- House a sensor's amplifier on the side of a moving arm that carries a spacecraft's dish.
- Amplifier: 80 x 30 x 90 mm, its four 90 mm edges rounded to 3 mm, 0.38 kg, bonded in. It needs at least 1.5 mm of air on all sides but the bonded one.
- Arm: a flat face, 20 mm thick, with two 4.5 mm holes 98 mm apart. On one side the face ends 16 mm from the line of the holes. Screws come from the far side. The midpoint between the holes is the datum.
- A crossbar lies 58 mm from the datum, in line with the holes. The box may stand up to 120 mm off the arm.
- Cable: 3 mm, through a 12 mm grommet in a long side, 60 mm from the arm, and straight on into the amplifier's side.
- Launch at 7 g, then vacuum and sunlight.
- Yearly need: 3.

The arm's flat face can close the box, but for a 1 mm slit where the face ends, so the box needs no lid: it is a cup that opens toward the arm. Milled from one block of 6061-T6, it has no seams. For three a year that beats any tool.

Outside it is 110 x 40 x 105 mm, 3 mm short of the crossbar. The pocket is 86 x 34 mm and 102 mm deep, which leaves 3 and 2 mm beside the amplifier. That sits on the 3 mm roof, 12 mm clear of the arm. A corner radius of 10.5 mm would suit a 20 mm cutter, stiff enough for such depth. But it would leave only 0.4 mm of air at the amplifier's rounded edges, where 1.5 mm is needed. So the pocket's corners have a radius of 7.5 mm, which leaves 1.6 mm: the 20 mm cutter clears the pocket, and a 14 mm one finishes the corners in light cuts.

The long walls are 3 mm. The end walls are 12 mm, because each has an M4 thread in its edge, 12 mm deep.

With the amplifier it weighs about 0.83 kg. At 7 g that is 57 N, some 56 mm off the arm: 3.2 N m. Tipping over the arm's edge, 16 mm from the screws, it pulls each with 100 N.

The part in FreeCAD (millimetres):

```python
"""Earth amplifier box."""

import FreeCAD as App
import Part
from FreeCAD import Vector

CABLE_WAY_D = 12
EARTH_AMPLIFIER = (110, 40, 105)
PITCH = {3: 0.5, 4: 0.7, 5: 0.8, 6: 1, 8: 1.25, 10: 1.5}
Y = Vector(0, 1, 0)
Z = Vector(0, 0, 1)


def centred(length, width, height, radius):
    block = Part.makeBox(length, width, height, Vector(-length / 2, -width / 2, 0))
    uprights = [e for e in block.Edges if e.BoundBox.ZLength > height / 2]
    return block.makeFillet(radius, uprights)


def drilled(shape, points, way, d, depth):
    return shape.cut([Part.makeCylinder(d / 2, depth, point, way) for point in points])


def tapped(shape, points, way, d, depth):
    shape = drilled(shape, points, way, d, depth)
    return drilled(shape, points, way, round(d - PITCH[d] + 0.01, 1), depth + 3 * PITCH[d])


def housing_screws(size):
    return [Vector(side * (size[0] / 2 - 6), 0, 0) for side in (-1, 1)]


def housing(size, wall=3):
    """An instrument box, open toward its seat at z = 0, with a tapped hole in each end wall."""
    length, width, height = size
    shape = centred(length, width, height, 3)
    shape = shape.cut(centred(length - 24, width - 2 * wall, height - wall, 7.5))  # rounder corners would crowd the amplifier's edges
    return tapped(shape, housing_screws(size), Z, 4, 12)


part = housing(EARTH_AMPLIFIER)
part = drilled(part, [Vector(0, EARTH_AMPLIFIER[1] / 2, 60)], -Y, CABLE_WAY_D, 3)

result = part
Part.show(result)
```
